- The vertical output shaft of a quarter-turn valve actuator, 3000 a year. Heights are from the mounting face.
- Below: takes a 14 mm square valve stem (ISO 5211), up to 20 deep.
- Lower bush: 28 mm bore, heights 0.5 to 20, with a flange to carry the shaft. An O-ring 24.5 × 2 seals in this bore.
- Worm sector: 18 mm square hole, heights 36 to 58.3.
- Upper bush: 16 mm bore, heights 58.5 to 66.35.
- Above: an 8.04 mm cam shaft is pressed in, its lower end at 56.
- Two stop screws with 4 mm tips point at the shaft at height 32.5, 9.5 to either side of its axis. At either end of the 90° stroke one tip stands 13 from the axis plane and must meet the shaft squarely; between the ends both must pass. In use the screws are set back, to stop the shaft 3° beyond either end.
- Worst torque: 79 N m, from the sector against a stop.

The stops set the material. 79 N m at 9.5 mm is 8.3 kN, or 660 MPa under a 4 mm tip. Pre-hardened 42CrMo4 yields at about 750 MPa and can still be turned, milled and broached. With the screws set 3° beyond the stroke, a tip lands on its edge, and the flat yields there until the whole tip bears. Meanwhile the shaft turns on, to 4.8° beyond the stroke at most, so the dent gets up to 4 × tan 4.8° = 0.34 mm deep.

A 36 mm collar from height 20 to 36 rests on the lower bush and carries the sector. Two flats at right angles, 13 mm from the axis, are milled into it from 28.5 up. The corner between them is rounded at 13 mm, so the tips pass during the stroke.

The sector sits on a 17.97 mm square, which sees 79 000/(0.208 × 17.97³) = 65 MPa. The square ends 0.5 mm below the sector's top.

The journals are ground to 27.96 and 15.93 mm. The upper one has more play, because the pressed cam shaft swells it. The 14 mm socket is broached up to height 20 through a 14.5 mm pilot. The O-ring's groove is 24.7 mm across at its floor.

CAD program (CadQuery, mm):

```python
"""Output shaft. The stop screws meet its steel collar, and a square carries the sector."""

import math
import cadquery as cq

MID = 42
SOCKET = 14
SOCKET_DEPTH = 20
STOP_Z = 32.5
STOP_FACE = 13
HUB_TOP = 18
WHEEL_Z = (MID - 6, MID + 6)
LOWER_JOURNAL = 28
UPPER_JOURNAL = 16
STOP_COLLAR_D = 36
SECTOR_SQUARE = 18
SECTOR_CORNERS = 24
SECTOR_FROM, SECTOR_TO = WHEEL_Z[0], 58.3
RUN = 0.04
UPPER_RUN = 0.07  # the upper bush closes in when it is pressed into its plate, and the pressed cam shaft swells its journal
LEAD = 0.4
CAM_SHAFT_D = 8
CAM_SHAFT_FROM = 56
CAM_Z = 67.35


def turned(profile):
    """A solid of revolution through (diameter, height)."""
    return cq.Workplane("XZ").polyline([(d / 2, z) for d, z in profile]).close().revolve(360, (0, 0), (0, 1))


def bore(start, way, *steps, lead):
    """A stepped hole with a drill's point; steps are (diameter, depth), lead is the chamfer at its mouth."""
    first, last = steps[0][0], steps[-1][0]
    profile, depth = [(0, -1), (first + 2 * lead, -1), (first + 2 * lead, 0)], lead
    for d, to in steps:
        profile += [(d, depth), (d, to)]
        depth = to
    profile.append((0, depth + last / 2 * math.tan(math.radians(20))))
    return turned([(d, start + way * z) for d, z in profile])


COLLAR_FROM, STOP_FROM, SQUARE_TO = HUB_TOP + 2, STOP_Z - 4, SECTOR_TO - 0.5
OUTPUT_SHAFT = [
    (LOWER_JOURNAL - RUN - 2, 0.5),
    (LOWER_JOURNAL - RUN, 2),
    (LOWER_JOURNAL - RUN, COLLAR_FROM),
    (STOP_COLLAR_D, COLLAR_FROM),
    (STOP_COLLAR_D, SECTOR_FROM),
    (SECTOR_CORNERS, SECTOR_FROM),
    (SECTOR_CORNERS, SQUARE_TO - 2),
    (SECTOR_SQUARE - 0.5, SQUARE_TO),
    (UPPER_JOURNAL - UPPER_RUN, SQUARE_TO),
    (UPPER_JOURNAL - UPPER_RUN, CAM_Z - 0.8),
    (UPPER_JOURNAL - UPPER_RUN - 1.6, CAM_Z),
]
OUTPUT_GROOVE = (24.7, 4, 2.7)  # diameter, start and width, for an O-ring 24.5 x 2
SOCKET_PILOT, SOCKET_LEAD, SECTOR_FLATS = (SOCKET + 0.5, SOCKET_DEPTH + 2), 2.8, SECTOR_SQUARE - 0.03
CAM_SHAFT_SEAT = CAM_Z - CAM_SHAFT_FROM + 0.5
CAM_SHAFT_PILOT = (CAM_SHAFT_D - 0.2, CAM_SHAFT_SEAT + 0.7)

shaft = turned([(0, 0.5), *OUTPUT_SHAFT, (0, CAM_Z)])

d, start, width = OUTPUT_GROOVE
groove = turned([(d, start), (d + 6, start), (d + 6, start + width), (d, start + width)])

socket = cq.Workplane("XY").rect(SOCKET, SOCKET).extrude(SOCKET_DEPTH)

# Two flats for the stop screws, and the round between them that passes their tips.
far = STOP_COLLAR_D / 2 + 1
mid_arc = -STOP_FACE * math.sqrt(0.5)
stop_flats = (
    cq.Workplane("XY", origin=(0, 0, STOP_FROM))
    .rect(50, 50)
    .moveTo(0, -STOP_FACE)
    .lineTo(far, -STOP_FACE)
    .lineTo(far, far)
    .lineTo(-STOP_FACE, far)
    .lineTo(-STOP_FACE, 0)
    .threePointArc((mid_arc, mid_arc), (0, -STOP_FACE))
    .close()
    .extrude(SECTOR_FROM - STOP_FROM)
)

sector_flats = (
    cq.Workplane("XY", origin=(0, 0, SECTOR_FROM))
    .rect(50, 50)
    .rect(SECTOR_FLATS, SECTOR_FLATS)
    .extrude(SQUARE_TO - SECTOR_FROM)
)

result = (
    shaft.cut(groove)
    .cut(bore(0.5, 1, SOCKET_PILOT, lead=SOCKET_LEAD))
    .cut(socket)
    .cut(bore(CAM_Z, -1, (CAM_SHAFT_D, CAM_SHAFT_SEAT), CAM_SHAFT_PILOT, lead=LEAD))
    .cut(stop_flats)
    .cut(sector_flats)
)
```
